The first arm of a hand-guided manipulator turns on a slewing ring above it and carries a second arm on a ring below its other end, 2,205 mm away. At the slew axis, our datum, it takes 8.9 kN m of bending; with the second arm folded sideways it takes 3.3 kN m of twist. The rings' inner races are screwed to pads that are welded to the arm, with 6 mm cheeks on its webs. The rings' outer screws are driven along the axes from the arm's side: twelve M12 on a 270 mm circle at the slew and twelve M10 on 227 mm at the elbow, the first 15° off the arm's centreline. Rotary unions 48 mm across enter on each axis. A 10 mm air hose runs between them, and two of 6 mm run from the elbow's union to the brakes, all protected. One brake hose leaves the top 410 mm from the slew axis, and another the underside 380 mm from the elbow. We build 100 a year.

Bending and twist together call for a closed section, which also shelters the hoses: a 200 x 120 x 4 mm S355 tube. The twist gives only 3.3 kN m / (2 × 196 × 116 × 4 mm³) = 18 MPa.

Length behind each axis is set by the ring screws. The tube ends 110 mm behind the slew and 92 mm behind the elbow, which leaves the rear screws free. Only the two inboard screws of each ring are hidden, so 22 mm holes through both walls let screw and key pass. They make the weakest section beside the slew: 8.9 kN m over 102 cm³ is 87 MPa.

A 50 mm hole on each axis, in the wall facing the ring, takes the union. Two 12 mm holes take the brake hoses' grommets. Sawing and drilling make the whole piece, 2,407 mm long.

The model, in CadQuery:

```python
"""Inner arm."""

import math
import cadquery as cq

BOTH = (-1, 1)


def toward(start, length, angle):
    return start[0] + length * math.cos(math.radians(angle)), start[1] + length * math.sin(math.radians(angle))


INNER_REACH = 2205
# radius of the outer bolt circle; the inner arm's length behind the axis; the brake's radius
SLEWING_OUTER, SLEWING_TAIL, SLEWING_DISC = 135, 110, 210  # carries 8.9 kN m of tilt
FOLDING_OUTER, FOLDING_TAIL, FOLDING_DISC = 113.5, 92, 180  # carries 3.3 kN m
RING_BOLTS = 12
BEAM_W, BEAM_H, BEAM_WALL, BEAM_R = 120, 200, 4, 8  # the inner arm, EN 10219
KEY_HOLE = 22  # a ring's screw and its key pass it
BRAKE_HOLE, BRAKE_HOLE_X = 12, 200
UNION_HOLE = 50


def bolt_circle(radius, count=RING_BOLTS):
    return [toward((0, 0), radius, (k + 0.5) * 360 / count) for k in range(count)]


# at, along, d, depth
BEAM_BORES = [((end + way * x, y, face * way * BEAM_H / 2), (0, 0, -face * way), d, BEAM_WALL)
              for outer, disc, end, way in ((SLEWING_OUTER, SLEWING_DISC, 0, 1), (FOLDING_OUTER, FOLDING_DISC, INNER_REACH, -1))
              for x, y, face, d in [(0, 0, 1, UNION_HOLE), (disc + BRAKE_HOLE_X, 0, 1, BRAKE_HOLE),
                                    *[(*bolt_circle(outer)[k], face, KEY_HOLE) for k in (0, -1) for face in BOTH]]]


def hollow(w, h, wall, r, start, length):
    outside = cq.Workplane("YZ", origin=(start, 0, 0)).rect(w, h).extrude(length).edges("|X").fillet(r)
    inside = (cq.Workplane("YZ", origin=(start, 0, 0)).rect(w - 2 * wall, h - 2 * wall).extrude(length)
              .edges("|X").fillet(r - wall))
    return outside.cut(inside)


def drill(body, bores):
    """Cuts drilled holes in the piece."""
    for at, along, d, depth in bores:
        plane = cq.Plane(origin=at, xDir=(1, 0, 0), normal=along)
        body = body.cut(cq.Workplane(plane).circle(d / 2).extrude(depth))
    return body


arm = hollow(BEAM_W, BEAM_H, BEAM_WALL, BEAM_R, -SLEWING_TAIL, SLEWING_TAIL + INNER_REACH + FOLDING_TAIL)
result = drill(arm, BEAM_BORES)
```
